Two recessed handles sit in the top of our RF matching box, and either one may have to lift all 20 kg. Design that top. Coordinates: x from the case's output side, y from its front, z from its underside; the case is 480 mm long and 500 high.

The handles' wells are 93 x 50 mm, long side along y, centred at x = 121, y = 70 and 350. Each has four M4 screws on 102 x 59 mm.

Side walls stand at x = 5 and 173, with M4 screws at z = 491, y = 75, 185, 295 and 405. On the output side, a sleeve covers the place at y = 185, so that wall is threaded there instead. Two M5 screw tips reach its inner face at z = 489.6, y = 142.4 and 221.6.

Flanges under the top, at z = 498, have M4 threads at x = 38 and 140, y = 9, 424 and 471. Those at the ends are 18 mm deep. The front one has round notches, 12 mm across and centred at x = 91.5 and 150.5, y = 19, for the nuts of the front handle.

The top must stay on until the interlocked lid, at x = 173, is off. Joints must conduct RF. 300 a year.

One handle may carry 20 × 9.81 = 196 N, or 49 N on each of its four screws if they share it evenly. The M4 nuts are clinched from below, so lifting pulls them against the sheet instead of out of it. Bending of the 2 mm sheet round the wells is still to be tested.

The panel is laser-cut and bent from aluminium 5052-H32, which suits 300 a year, and has a conversion coat that conducts. Side flanges 18 mm deep stiffen it lengthwise and hold the side walls' nuts. The ends stay flat over the end walls' flanges. The windows are 94 x 51 mm, which leaves the wells 0.5 mm all round.

At y = 185 the output-side flange has a plain 4.5 mm hole. Its screw is driven from inside into the side wall, so nobody can take the top off before the lid. Two 6.6 mm holes in the same flange clear the tips of the M5 screws. Six countersinks keep the upper screws flush.

The part in CadQuery (millimetres):

```python
"""Top panel. The origin is the middle of its upper face, at x = 89, y = 240, z = 500 in the case; the axes point the same way."""

import math

import cadquery as cq

W, L, H = 175, 480, 500
T, PLATE_T = 2, 5
INSIDE = W - T - PLATE_T
MID = PLATE_T + INSIDE / 2
FLANGE, EDGE = 18, 9
ROW_Y = (75, 185, 295, 405)
END_SCREW_X = (-51, 51)
WALL_Y = 415
CLEAR = {4: 4.5, 6: 6.6}
SINK = {4: 8.4}
SINK_HOLE = {4: 5.6}
NUT_HOLE = 5.4
HANDLE_PITCH = (102, 59)
HANDLE_WELL = (93, 50)
HANDLE_HOLE = [size + 1 for size in HANDLE_WELL]
HANDLE_Y, HANDLE_X = (70, 350), 121
OUT_Y, OUT_Z = 182, 450
SLEEVE_PCD = 112

TOP_HANDLES = [(HANDLE_X - MID, y - L / 2) for y in HANDLE_Y]
TOP_HANDLE_SCREWS = [
    (x + i * HANDLE_PITCH[1] / 2, y + j * HANDLE_PITCH[0] / 2)
    for x, y in TOP_HANDLES
    for i in (-1, 1)
    for j in (-1, 1)
]
LID_NUTS = [(y - L / 2, -EDGE) for y in ROW_Y]
PLATE_NUTS = [(y - L / 2, -EDGE) for y in ROW_Y if y != ROW_Y[1]]
TOP_LOCK = [(ROW_Y[1] - L / 2, -EDGE)]  # driven from inside, so the top comes off only after the interlocked lid
TOP_SCREWS = [(x, y - L / 2) for y in (EDGE, WALL_Y + EDGE, L - EDGE) for x in END_SCREW_X]
SLEEVE_REACH = SLEEVE_PCD / 2 * math.sin(math.radians(45))
SLEEVE_WASHERS = [(OUT_Y - L / 2 + side * SLEEVE_REACH, OUT_Z - H + SLEEVE_REACH) for side in (-1, 1)]


def drill(side, points, d):
    """Holes through one long flange, from its inner face outwards."""
    return (
        cq.Workplane("YZ", origin=(side * (INSIDE / 2 - T), 0, 0))
        .pushPoints(points)
        .circle(d / 2)
        .extrude(side * 2 * T)
    )


def long_channel():
    """A U with its outer face on z = 0, and a flat tongue at each end."""
    length = L - 2 * FLANGE
    inner = (
        cq.Workplane("XY", origin=(0, 0, -FLANGE))
        .box(INSIDE - 2 * T, length, FLANGE - T, centered=(True, True, False))
        .edges("|Y and >Z")
        .fillet(T)
    )
    tongues = (
        cq.Workplane("XY")
        .pushPoints([(0, end * (L - FLANGE) / 2) for end in (-1, 1)])
        .rect(INSIDE, FLANGE)
        .extrude(-T)
    )
    # bend relief
    reliefs = (
        cq.Workplane("XY")
        .rarray(INSIDE, length, 2, 2)
        .rect(6 * T, 3)
        .extrude(-FLANGE)
        .edges("|Z")
        .fillet(1)
    )
    return (
        cq.Workplane("XY", origin=(0, 0, -FLANGE))
        .box(INSIDE, length, FLANGE, centered=(True, True, False))
        .edges("|Y and >Z")
        .fillet(2 * T)
        .cut(inner)
        .union(tongues)
        .cut(reliefs)
    )


windows = (
    cq.Workplane("XY")
    .pushPoints(TOP_HANDLES)
    .rect(HANDLE_HOLE[1], HANDLE_HOLE[0])
    .extrude(-T)
    .edges("|Z")
    .fillet(3)
)

panel = (
    long_channel()
    .cut(windows)
    .cut(drill(1, LID_NUTS, NUT_HOLE))
    .cut(drill(-1, PLATE_NUTS, NUT_HOLE))
    .cut(drill(-1, SLEEVE_WASHERS, CLEAR[6]))
    .cut(drill(-1, TOP_LOCK, CLEAR[4]))
    .faces(">Z")
    .workplane(origin=(0, 0, 0))
    .pushPoints(TOP_HANDLE_SCREWS)
    .hole(NUT_HOLE)
    .faces(">Z")
    .workplane(origin=(0, 0, 0))
    .pushPoints(TOP_SCREWS)
    .cskHole(SINK_HOLE[4], SINK[4], 90, depth=PLATE_T + 1)
)

result = panel
```
